A pool cleaner has two small brush gearboxes, and each uses this gear twice: at the input and on the roller's axis. That makes 120,000 a year, so one design must fit both places.

Lengths are from the gearbox's inner face. Bearings of 15.3 mm bore, in glass-filled PBT, lie at 0 to 4 and 12.5 to 16.5. Between them an idler with 21 teeth, module 1.5, 4.5 to 12 wide, stands 30.75 mm away.

At the input an 8 mm hexagon spigot enters from the outer side and reaches in to 5.1. On the roller's axis an 8 mm hexagon bar passes right through, and the roller and a side brush are clamped against the gear's two ends, at −0.4 and 16.9.

It runs at 130 rpm in gritty water without grease. A jammed roller puts 1.3 N m on it.

The centre distance settles the teeth: 2 x 30.75/1.5 − 21 = 20. Acetal runs wet in the PBT bearings, and at this number moulding is the only sensible way to make gears.

A jam puts 1300/15 = 87 N on a tooth. Over a 7.5 mm face that is 87/(7.5 x 1.5 x 0.32) = 24 MPa, which acetal stands.

The gear is symmetric from end to end, so it fits both places either way round. Its 15 mm journals make it 17.3 mm long. Roller and side brush therefore clamp on the gear and never on the gearbox. A 17.5 mm hub between the bearings sets the end play, 0.15 mm on each side.

The hexagon bore has a parallel land in the middle, 8.15 mm across flats, and opens slightly toward both ends so that the cores draw. Recesses 2.5 mm deep leave a 2.5 mm web and keep the wall even behind the teeth.

The model, in build123d:

```python
"""Brush gear. Its axis is z, and the gearbox's inner face lies at z = 115."""

import math
from build123d import *

DRAFT = 0.6
WALL = 2.5
HEX, HEX_FIT, HEX_LAND, JOURNAL = 8, 0.15, 5, 15
BRUSH_MODULE = 1.5
BRUSH_TEETH = 20
CASE_X = (115, 129)
CASE_LID_X = CASE_X[1] + WALL
BRUSH_GEAR_X, BRUSH_HUB_X = (119.5, 127), (114.6, 131.9)
CASE_LAND = 4  # the length of the gears' bearings in case and lid
CUT = Mode.SUBTRACT


def tan(degrees):
    return math.tan(math.radians(degrees))


def polar(radius, degrees, centre=(0, 0)):
    return (centre[0] + radius * math.cos(math.radians(degrees)), centre[1] + radius * math.sin(math.radians(degrees)))


def hexagon(flats):
    return [polar(flats / math.sqrt(3), 60 * k) for k in range(6)]


def outline(corners, inset=0, taper=0):
    """A closed wire through corners (u, v, radius), moved inward by inset. Its radii bear a further inset of taper."""
    points = [Vector(*c[:2]) for c in corners]
    hand = math.copysign(1, sum(p.cross(q).Z for p, q in zip(points, points[1:] + points[:1])))
    rounds = []
    for k, (corner, point) in enumerate(zip(corners, points)):
        a, b = (point - points[k - 1]).normalized(), (points[(k + 1) % len(points)] - point).normalized()
        point = point + Vector(-a.Y - b.Y, a.X + b.X) * (hand * inset / (1 + a.dot(b)))
        if len(corner) < 3 or not corner[2]:
            rounds.append([point])
            continue
        turn = math.atan2(a.cross(b).Z, a.dot(b))
        convex = math.copysign(1, turn * hand)
        radius = max(corner[2] - inset * convex, 0.3 + max(taper * convex, 0))
        reach = radius * math.tan(abs(turn) / 2)
        rounds.append([point - a * reach, point + (b - a).normalized() * radius * (1 / math.cos(turn / 2) - 1), point + b * reach])
    edges = []
    for k, (this, following) in enumerate(zip(rounds, rounds[1:] + rounds[:1])):
        assert (following[0] - this[-1]).dot(points[(k + 1) % len(points)] - points[k]) > 0, f"no room for the radius at {corners[k]}"
        if len(this) == 3:
            edges.append(Edge.make_three_point_arc(*this))
        edges.append(Edge.make_line(this[-1], following[0]))
    return Wire(edges)


def station(along, w):
    """The sketch plane at w along an axis. Its u and v are y, z along "x"; x, z along "y"; x, y along "z"."""
    return {"x": Plane.YZ.offset(w), "y": Plane.XZ.offset(-w), "z": Plane.XY.offset(w)}[along]


def sketch(corners, w=0, along="z", inset=0, taper=0):
    return station(along, w) * Face(outline(corners, inset, taper))


class Pad(BasePartObject):
    """An outline extruded from start to end. It narrows toward end by the draft, or widens if that is negative."""

    def __init__(self, corners, start, end, draft=DRAFT, inset=0, along="z", mode=Mode.ADD):
        base = sketch(corners, start, along, inset, abs(end - start) * tan(draft))
        way = station(along, end).origin - station(along, start).origin
        solid = Solid.extrude(base, way)
        if draft:
            walls = [f for f in solid.faces() if abs(f.normal_at().dot(way.normalized())) < 0.5]
            solid = solid.draft(walls, Plane(station(along, start).origin, z_dir=way), draft)
        super().__init__(solid, mode=mode)


class Turned(BasePartObject):
    """A profile of (radius, w) revolved about the axis through each point of at."""

    def __init__(self, profile, at=((0, 0),), along="z", mode=Mode.ADD):
        section = [(c[0], -c[1] if along == "y" else c[1], *c[2:]) for c in profile]
        solid = Solid.revolve(sketch(section, 0, "y"), 360, Axis.Z)
        super().__init__(Compound([station(along, 0).location * Pos(*point[:2]) * solid for point in at]), mode=mode)


class Boss(Turned):
    """A round boss, or with mode=CUT a cored hole: d across at start, narrowing toward end by the draft."""

    def __init__(self, d, start, end, at=((0, 0),), draft=DRAFT, along="z", mode=Mode.ADD):
        super().__init__([(0, start), (d / 2, start), (d / 2 - abs(end - start) * tan(draft), end), (0, end)], at, along, mode)


PRESSURE = math.radians(20)


def flank(module, teeth, shift, lash, tip, root):
    """Radius and half angle along a tooth's involute flank, from root to tip."""
    pitch = module * teeth / 2
    base, low, high = pitch * math.cos(PRESSURE), pitch + module * (shift - root), pitch + module * (shift + tip)
    involute = lambda angle: math.tan(angle) - angle
    half = (module * (math.pi / 2 + 2 * shift * math.tan(PRESSURE)) - lash) / (2 * pitch) + involute(PRESSURE)
    first = max(base, low)
    points = [(r, math.degrees(half - involute(math.acos(base / r)))) for r in (first, first + 0.45 * (high - first), high)]
    return [(low, points[0][1]), *points] if low < base - 0.15 else points


def toothed(points, teeth):
    """The outline of a gear from one flank; a tooth lies on +x."""
    edges = []
    for k in range(teeth):
        up, down, following = ([polar(r, 360 * n / teeth + hand * a) for r, a in points] for n, hand in ((k, -1), (k, 1), (k + 1, -1)))
        for side in (up, down):
            edges.append(Edge.make_three_point_arc(*side[-3:]))
            edges += [Edge.make_line(*side[:2])] if len(side) > 3 else []
        edges += [Edge.make_line(up[-1], down[-1]), Edge.make_line(down[0], following[0])]
    return Face(Wire(edges))


class Teeth(BasePartObject):
    """A spur gear about z, from start to end. Long teeth take draft. With mode=CUT it is the room inside a ring gear."""

    def __init__(self, module, teeth, start, end, shift=0, draft=0, mode=Mode.ADD):
        lash, tip, root = (-0.1 * module, 1.25, 1) if mode == CUT else (0.1 * module, 1, 1.25)
        points = flank(module, teeth, shift, lash, tip, root)
        first = Pos(0, 0, start) * toothed(points, teeth)
        if draft:
            thin = abs(end - start) * tan(draft)
            last = Pos(0, 0, end) * toothed([(r - thin, a - math.degrees(0.7 * thin / r)) for r, a in points], teeth)
            super().__init__(Solid.make_loft([first.outer_wire(), last.outer_wire()], ruled=True), mode=mode)
        else:
            super().__init__(Solid.extrude(first, (0, 0, end - start)), mode=mode)


class Hexagon(BasePartObject):
    """A cored socket for the hexagon bar, or a spigot like it: a parallel land at end, and a drafted lead-in from start."""

    def __init__(self, start, end, fit=HEX_FIT, draft=-DRAFT, mode=CUT):
        land = end + math.copysign(HEX_LAND, start - end)
        super().__init__(Pad(hexagon(HEX + fit), end, land, 0, mode=Mode.PRIVATE) + Pad(hexagon(HEX + fit), land, start, draft, mode=Mode.PRIVATE), mode=mode)


def webbed(rim_r, hub_r, start, end, web):
    """Cuts a gear's blank down to a web, from web[0] to web[1], between its hub and its rim."""
    for face, floor in zip((start, end), web):
        if face != floor:
            lean = abs(face - floor) * tan(2)
            Turned([(hub_r, face), (rim_r, face), (rim_r - lean, floor), (hub_r + lean, floor)], mode=CUT)


start, end = BRUSH_GEAR_X
with BuildPart() as gear:
    Teeth(BRUSH_MODULE, BRUSH_TEETH, start, end)
    Boss(17.5, CASE_X[0] + CASE_LAND + 0.15, CASE_LID_X - CASE_LAND - 0.15, draft=0)
    webbed(11, 8.75, start, end, (start + 2.5, end - 2.5))
    Boss(JOURNAL, *BRUSH_HUB_X, draft=0)
    for face in BRUSH_HUB_X:
        Hexagon(face, (start + end) / 2)

result = gear.part
```
